We need a life-size copy of a patient's left bronchial tree, in which a soft 2 mm catheter is steered and watched from outside. The scan table comes with this note: centreline points and outside diameters for the trunk and 18 branches, in millimetres from the scan's origin.

A feeding channel of 6 mm outside diameter enters the main bronchus, which is about 17 mm across outside. Cut the inlet flat at (-14, 56.2, 8), facing (-0.28, 0.86, -0.43). Keep the two small ridges beside it that the table lists.

The catheter presses lightly, and pulls with 0.5 N at most if it wedges. The copy must fit 160 x 110 x 45 mm and give a little, as an airway does. Our printer is trusted with walls from 0.6 mm. We make 30 a year, each from a different scan.

Every copy is different, so a mould would be used once. I print it in clear flexible resin of Shore 80A, which shows the catheter and yields a little.

The wall is 0.8 mm: above the printer's 0.6, and thin enough to keep the tree near 8 g. At the inlet that leaves a bore of about 15.5 mm, ample for the 6 mm channel.

Each branch is a round loft on a smooth curve through the scan's points, with two extra sections between neighbouring points. The outside joints are blended by 0.8 to 2 mm. The lumens are cut after all branches are joined, so no wall is left across a fork.

Each lumen runs 0.2 mm past its ends, which leaves all 19 branch ends open. The print grows from the inlet, with supports outside under the branches that turn back down towards it. Resin drains from every bore, no support is needed inside, and each bore can be washed before the post-cure.

The part in build123d (millimetres):

```python
"""Test airway. Clear flexible resin, Shore 80A; every branch is open at its end."""

from build123d import *

AIRWAY_WALL = 0.8
SECTIONS_A_ROW, BREAK_THROUGH = 3, 0.2
INLET_AT, INLET_FACES = (-14, 56.2, 8), (-0.28, 0.86, -0.43)  # it rests on this lip, the lingula and the lateral basal twig
TRUNK = [  # main bronchus, lower lobe, posterior basal
    (-14.9, 61.9, 4.9, 17.2), (-14, 56.3, 7.7, 17.1), (-13.4, 51, 9.8, 15.7), (-12.7, 46, 11.5, 16.3),
    (-10.9, 40.2, 12.7, 15.1), (-10.1, 33.7, 13.5, 15.5), (-9.7, 26.8, 14.2, 14.1), (-10.5, 19.8, 15, 13.1),
    (-10.7, 12.9, 15.7, 12.3), (-8.8, 5.9, 16.4, 11.9), (-6.9, -1, 17, 11.3), (-4.3, -7.4, 17.4, 10.5),
    (-2.7, -13.9, 17.5, 10.3), (0, -19.8, 17.4, 9.1), (3.2, -25.3, 16.9, 7.7), (6.5, -30.5, 15.9, 7.1),
    (10.4, -35.9, 14.8, 6.9), (13.3, -41.7, 13.8, 6.7), (14.8, -47.7, 13, 5.8), (16.9, -53.9, 12.4, 5.6),
    (18.8, -59.4, 12, 4.4), (20.4, -64.2, 11.6, 5.4), (22.8, -71, 11, 5.2),
]
BRANCHES = {  # name: (blend radius at its root, rows from inside its parent to its open end)
    "upper lobe and anterior": (2, [
        (-10.1, 26.8, 14.4, 9.9), (-12.6, 19.8, 15.3, 12.1), (-15.2, 13.7, 16.6, 12.5), (-19.4, 8.3, 18.6, 11.9),
        (-24.7, 6.2, 21, 9.7), (-29.8, 7.7, 23.2, 9.5), (-34.5, 10.2, 25, 7.5), (-39.2, 11.7, 26.4, 6.1),
        (-43.3, 13.5, 27.4, 6.3), (-47.4, 16.5, 28.2, 6.5), (-51.5, 20, 28.8, 5.9),
    ]),
    "apical": (2, [
        (-27.9, 6.9, 22.3, 5.9), (-30.7, 11.8, 24.3, 7.1), (-33.7, 16.3, 25.8, 6.1), (-36.3, 21, 27.2, 4.7),
        (-38.8, 25.3, 28.8, 4.6), (-40.3, 29.6, 31.2, 5.3),
    ]),
    "apical riser": (1.2, [(-32.7, 14.8, 25.2, 4.1), (-34.5, 16.9, 29.5, 4.7), (-35.3, 17.6, 33.5, 5.1), (-35.6, 17.9, 37, 5.3)]),
    "anterior riser": (1.5, [(-36.9, 10.9, 25.6, 4.3), (-39.6, 9.3, 28.8, 4.9), (-40.8, 8.4, 32, 4.9), (-41.2, 8, 35, 5.1)]),
    "lingula": (1.2, [
        (-14.9, 9.9, 16.6, 7.9), (-20.2, 3.6, 15.5, 9.5), (-25.8, -2, 13.3, 9.1), (-30.8, -6.4, 11, 8),
        (-36.1, -9, 8.6, 6.5), (-41.9, -10.3, 6.2, 5.3), (-48.4, -10.4, 4.2, 6), (-54.9, -11, 3.1, 6.3),
    ]),
    "lingular twig": (1, [(-36.3, -9, 8.5, 4), (-42, -13, 8.2, 4.8), (-47.1, -17.6, 8.6, 4.3)]),
    "lingular riser": (1.2, [(-30.8, -6.4, 11, 4.6), (-34, -10.1, 14, 5), (-35.7, -12.9, 17.8, 4.4), (-36.2, -14.2, 21.5, 3.9)]),
    "inferior lingular": (1.2, [
        (-25.6, -2, 13.2, 6), (-28.2, -8.6, 10.6, 6.8), (-29.4, -14.9, 9.3, 6.5), (-31.4, -21.2, 9, 5.8),
        (-34.2, -26.6, 9.4, 5), (-35.9, -29.9, 10.4, 5.7), (-37, -32.6, 11.8, 5.4),
    ]),
    "superior": (1.5, [
        (-9.4, 8.4, 16.4, 7.9), (-5.6, 2.6, 17.8, 9.5), (-1.6, -1.6, 19.6, 8.1), (2.3, -4, 21.6, 6.9),
        (5.8, -7.1, 23.5, 5.4), (9, -9.3, 25.6, 5), (11.9, -10, 28.6, 3.6),
    ]),
    "superior twig": (1.2, [(1.4, -3.6, 21, 4.1), (3, -0.2, 22.6, 4.9), (3.7, 3.1, 24, 4.9), (5.2, 5.9, 25.2, 4.6)]),
    "superior riser": (1.5, [(2.3, -4, 21.6, 3.8), (4, -1.6, 26.2, 4.3), (5.4, 0.7, 30.4, 4.3), (6.1, 1.6, 34.4, 4.4)]),
    "anterior basal": (0.8, [
        (-2.6, -13.5, 17.4, 6), (-1.4, -18.8, 15.4, 6.8), (-0.8, -24.3, 13.4, 7), (-0.7, -30.3, 12.4, 7.3),
        (-1.6, -36.3, 11.8, 7.2), (-2.2, -42.3, 10.6, 5.9), (-4, -47.5, 9.6, 4.8), (-4.8, -52.9, 9, 4.4),
    ]),
    "anterior basal twig": (1.5, [(-1.2, -33.3, 12.4, 5), (-3.1, -38.5, 14.8, 5.7), (-5.3, -42.2, 17.6, 5.3), (-6.6, -44.9, 20.4, 4.7)]),
    "lateral basal": (1, [
        (5.5, -28.7, 16.1, 5), (11.5, -34.3, 13.2, 6.4), (17.7, -39.6, 10, 6.4), (23.9, -43.2, 7.8, 5.7),
        (30.4, -45.5, 7.2, 4.5), (38.6, -48.4, 7.6, 4.2),
    ]),
    "lateral basal twig": (1, [(22.4, -42.4, 8.2, 3.8), (28.3, -47.3, 4.6, 4.2), (34, -52.2, 1.9, 4)]),
    "first stub": (1.5, [(4.3, -27.3, 16.6, 3.8), (5.1, -29.7, 20, 4.2), (5.4, -30.6, 23.5, 4.1)]),
    "second stub": (1.5, [(14.6, -47.2, 13.1, 3.4), (14.6, -49.2, 15.8, 3.8), (14.6, -49.8, 18.5, 3.8)]),
    "third stub": (1.5, [(23.5, -43, 8, 3.4), (24.9, -44.3, 10.7, 3.8), (25.5, -44.9, 13.5, 3.8)]),
}
EARS = [  # the ridges on the two sides of the inlet, from inside its wall to their square ends
    [(-20.4, 48.5, 11.5, 1), (-20.6, 51.8, 11.5, 2.8), (-20.9, 55.2, 11.5, 3.4)],
    [(-6.3, 59.5, 7.5, 1), (-6.6, 56, 8.5, 2.6), (-6.4, 52.2, 9.5, 3.4)],
]


def eased(rows, u):
    """The row at u (0 the first, 1 the next) on the Catmull-Rom spline through all of them."""
    u = min(max(u, 0), len(rows) - 1)
    k = min(int(u), len(rows) - 2)
    t, b, c = u - k, rows[k], rows[k + 1]
    a = rows[k - 1] if k else [2 * p - q for p, q in zip(b, c)]
    d = rows[k + 2] if k + 2 < len(rows) else [2 * q - p for p, q in zip(b, c)]
    return [q + t * (r - p + t * (2 * p - 5 * q + 4 * r - s + t * (3 * (q - r) + s - p))) / 2 for p, q, r, s in zip(a, b, c, d)]


def bronchus(rows, wall=0):
    """A round branch lofted through its rows; with wall, its lumen, which runs just past both ends."""
    last, seam = SECTIONS_A_ROW * (len(rows) - 1), Vector(0, 0, -1)
    with BuildPart() as branch:
        for k in range(last + 1):
            behind, here, ahead = (eased(rows, k / SECTIONS_A_ROW + step) for step in (-1, 0, 1))
            way = (Vector(ahead[:3]) - Vector(behind[:3])).normalized()
            seam = (seam - way * seam.dot(way)).normalized()
            past = BREAK_THROUGH * ((k == last) - (k == 0)) if wall else 0
            with BuildSketch(Plane(Vector(here[:3]) + way * past, seam, way)):
                Circle(here[3] / 2 - wall)
        loft()
    return branch.part


with BuildPart() as airway:
    add(bronchus(TRUNK))
    for blend, rows in BRANCHES.values():
        add(bronchus(rows))
        fillet(airway.edges(Select.NEW), blend)
    add([bronchus(rows) for rows in EARS])
    for rows in [TRUNK, *(rows for _, rows in BRANCHES.values())]:
        add(bronchus(rows, AIRWAY_WALL), mode=Mode.SUBTRACT)
    split(bisect_by=Plane(INLET_AT, z_dir=INLET_FACES), keep=Keep.BOTTOM)

result = airway.part
```
